One push on this button must free a thigh link from a worn hip drive. Distances are from the latch's pivot pin: toward the hip, and outward from the leg.

- Pivot: 2 mm pin, shared with a steel pawl 3 mm thick. The pawl's tail reaches 5.4 mm toward the hip, with its back 2 mm out. The back stays level to 1 mm past the pin, then falls straight to the tip, 7.6 mm past the pin and 0.9 mm inward. The button must turn the pawl by 16 degrees and then stop.
- Spring: 3.6 mm across, 8 mm toward the hip. It stands on a floor 1.8 mm inward and is 5.4 mm long at rest.
- Slot round the pawl: 6.3 mm wide, down to the drive's tongue, 2.8 mm inward.
- Surround: its top is 4.8 mm out. The opening is 17.4 mm wide and reaches from 1.8 to 11.7 mm toward the hip. A dish for the thumb sinks the top to 3.2 mm out at the opening's hip end; the rim round the dish stays at 4.8 mm. Over the pawl's slot the surround's underside is 3.5 mm out, as far as 5 mm past the pin.
- A table edge or armrest must not press it.
- A thumb finds it by feel and colour. 80 a year.

The button has to be a thumb pad, a saddle for the pawl and a spring seat at once, in a few millimetres. I sinter it in PA12 as one piece and paint it orange.

The pad is a half moon, 16 mm wide and 8.5 mm long. Its top ends 4.3 mm out, 0.5 mm below the surround's rim, so a flat surface or a straight edge bridges the dish and rides over it. Sintering errs by about 0.2 mm on the pad and as much on the surround, and the pin's play lifts the pad's hip end by about 0.15 mm: 0.55 mm in all. Only 0.2 mm below the rim, a pad could stand 0.35 mm proud. At 0.5 mm it takes all three at their worst to bring it 0.05 mm over the rim. For that rare case each button is glued to its pawl and then tried in its place, with the link latched on a drive and the pin and surround fitted but not yet glued. If it touches a steel rule across the rim, it is changed together with its pawl. It must not be tried loose on the pawl: its own hole is wider than the pawl's, the spring would lift its hip end by about 0.4 mm, and sound buttons would touch. In an empty link nothing holds up the pawl's tip, and the spring lifts the pad about 1.3 mm above the rim; it must not be judged by that. Under the pad, two cheeks of 1.4 mm stand astride the pawl. They turn on the same pin, and the pad bears on the pawl's back, so the thumb's force doesn't rely on the glue between them.

The pad's underside is set so that its far edge touches the floor at 16 degrees: 11 mm x sin 16 is a 3 mm stroke there. No separate stop is needed. A pocket of 4.2 mm keeps the spring in place and leaves 0.7 mm of roof over it. That is about the least that sinters soundly, so the pad's top can't go lower.

The model, in OpenSCAD:

```openscad
// Release button. It sits astride the pawl on the same pin, and bears on its back either side of the pin.
// The origin lies on the hip's axis: y runs toward the hip, z outward from the leg. The pivot pin is at y = -82.5, z = 41.8.

$fn = 96;
eps = 0.01;

BOND = 0.05;
TONGUE_T = 6;
TONGUE_Z = 33;
TONGUE_TOP = TONGUE_Z + TONGUE_T;
BUTTON_FROM = 71.5;
BUTTON_TO = 80;
BUTTON_W = 16;
BUTTON_TOP = 46.1;  // the top lies 0.5 below the surround's rim, with 0.7 of roof over the spring
BUTTON_ROUND = 0.8;
PAWL_AT = 82.5;
PAWL_A = 41.8;
PAWL_T = 3;
PAWL_HOLE = 2.1;
CHEEK_T = 1.4;
CATCH_AT = 90;
CATCH_PLAY = 0.35;
LATCH_SWING = 16;
SPRING_AT = 74.5;
SPRING_D = 3.6;
SPRING_SEAT = 40;
SPRING_FITTED = 5.4;
BUTTON_UNDER = PAWL_A + ((PAWL_AT - BUTTON_FROM) * sin(LATCH_SWING) + SPRING_SEAT - PAWL_A) / cos(LATCH_SWING);  // its edge is the stop

function polar(r, degrees) = [r * cos(degrees), r * sin(degrees)];

// A cylinder on z, from z0 to z1.
module rod(d, z0, z1) {
    translate([0, 0, min(z0, z1)])
        cylinder(d = d, h = abs(z1 - z0));
}

SADDLE_W = PAWL_T + 2 * (BOND + CHEEK_T);

// A half moon, flat side up the link.
module button_outline(grow = 0) {
    offset(r = 1.5 + grow)
        offset(delta = -1.5 - grow)
            difference() {
                translate([0, BUTTON_W / 2 - BUTTON_TO])
                    circle(BUTTON_W / 2 + grow);
                translate([-BUTTON_W, grow - BUTTON_FROM])
                    square([2 * BUTTON_W, BUTTON_W]);
            }
}

PAWL_REACH = norm([CATCH_AT - PAWL_AT, PAWL_A - TONGUE_TOP]) - CATCH_PLAY;
PAWL_TAIL = PAWL_AT - SPRING_AT - 2.6;
PAWL_TAIL_Z = 2;
SADDLE_LINE = [
    [-PAWL_TAIL, 0.3], [-1.5, -1.9], [1.3, -1.9], [4.2, 0],
    [4.2, 1.9], [1, 3], [-PAWL_TAIL, 3]
];

// The origin is the pivot; x runs away from the hip, y outward.
module pawl_plane() {
    translate([0, -PAWL_AT, PAWL_A])
        rotate([90, 0, -90])
            children();
}

// The half moon with its top edge rounded.
module cap() {
    hull()
        for (a = [0 : 7.5 : 90])
            translate([0, 0, BUTTON_UNDER])
                linear_extrude(BUTTON_TOP - BUTTON_UNDER - BUTTON_ROUND * (1 - sin(a)))
                    button_outline(-BUTTON_ROUND * (1 - cos(a)));
}

module saddle() {
    pawl_plane()
        linear_extrude(SADDLE_W, center = true)
            polygon(SADDLE_LINE);
}

// The room for the pawl, up to its back and its tail.
module pawl_room(tail) {
    pawl_plane()
        linear_extrude(PAWL_T + 2 * BOND, center = true)
            polygon([
                polar(PAWL_REACH, -7), [1, PAWL_TAIL_Z], [-tail, PAWL_TAIL_Z],
                [-tail, -4], [PAWL_REACH, -4]
            ]);
}

difference() {
    union() {
        difference() {
            cap();
            pawl_room(PAWL_TAIL);
        }
        // the saddle is open at its tail end, below the cap
        difference() {
            saddle();
            pawl_room(PAWL_TAIL + eps);
        }
    }
    pawl_plane()
        rod(PAWL_HOLE + 0.1, -SADDLE_W, SADDLE_W);
    translate([0, -SPRING_AT, 0])
        rod(SPRING_D + 0.6, 0, SPRING_SEAT + SPRING_FITTED);
}
```
